Between a drone's folding hinge and its motor housing runs a straight arm, and that is your part. Datum is the bottom of the hinge's socket, with distances outward along the arm. The hinge's socket covers 0 to 48 mm and the motor housing's 198 to 240 mm; both have a 28.7 mm bore and pinch shut. A 3 mm pin comes down through the top of each socket, at 23 and 205 mm, and must keep the rotor upright.

The rotor's axis is at 288 mm. It lifts 127 N at full throttle and twists the arm sideways with 4.4 N m. Two 4 mm power leads and a 2.5 mm signal lead run inside. The arm works in chemical mist and gets knocked in transport. Quantity: 800 a year.

Stock tube of 28.575 mm slides into the 28.7 mm sockets and pinches tight, so the piece needs only sawing to 240 mm and two drilled holes. Carbon would be lighter, but at 67 g an arm there is little to save, and aluminium takes pinching and pins without crushing or splitting.

The wall is 1.2 mm. Where the tube leaves the hinge's socket, 127 N at 240 mm makes 30 N m, or 45 MPa. From there inward the socket takes up the moment, so the inner pin hole sees less than that. Even the full 30 N m on what is left of the tube would give 50 MPa, with up to three times the plain stress at the hole's edge, about 135 MPa. That is still below yield. The 4.4 N m sideways adds under 7 MPa.

Both holes are 3.1 mm and go through the top wall only. They lie in one line, which sets the rotor upright, and the lower wall stays whole. The 26 mm bore leaves ample room for the leads. Anodising keeps the mist off.

The part in FreeCAD (millimetres):

```python
"""Arm tube. z runs outward along the arm from the bottom of the hinge's socket, and +x is up."""

import math
import FreeCAD as App
import Part
from FreeCAD import Vector


def sin(degrees):
    return math.sin(math.radians(degrees))


def cos(degrees):
    return math.cos(math.radians(degrees))


DOWEL_CLEAR = 3.1
HINGE_AT = 355
OUTER_DOWEL = 30
OUTER_FLANGE = 7
ROTOR_AT = 650
TUBE_D = 28.575
TUBE_WALL = 1.2
NECK_FROM = -90
NECK_SEAT = 42
NECK_DOWEL = -83
TUBE_FROM, TUBE_TO = HINGE_AT + OUTER_FLANGE, ROTOR_AT + NECK_FROM + NECK_SEAT


def tube(d, wall, length, holes=()):
    """Holes: distance from the start, angle round the tube, diameter, and whether both walls are drilled."""
    piece = Part.makeCylinder(d / 2, length).cut(Part.makeCylinder(d / 2 - wall, length))
    for at, angle, size, through in holes:
        outward = Vector(cos(angle), sin(angle), 0)
        start = outward * d + Vector(0, 0, at)
        piece = piece.cut(Part.makeCylinder(size / 2, 2 * d if through else d, start, outward * -1))
    return piece


ARM_TUBE = (TUBE_D, TUBE_WALL, TUBE_TO - TUBE_FROM, [(at - TUBE_FROM, 0, DOWEL_CLEAR, False) for at in (HINGE_AT + OUTER_DOWEL, ROTOR_AT + NECK_DOWEL)])

result = tube(*ARM_TUBE)
Part.show(result)
```
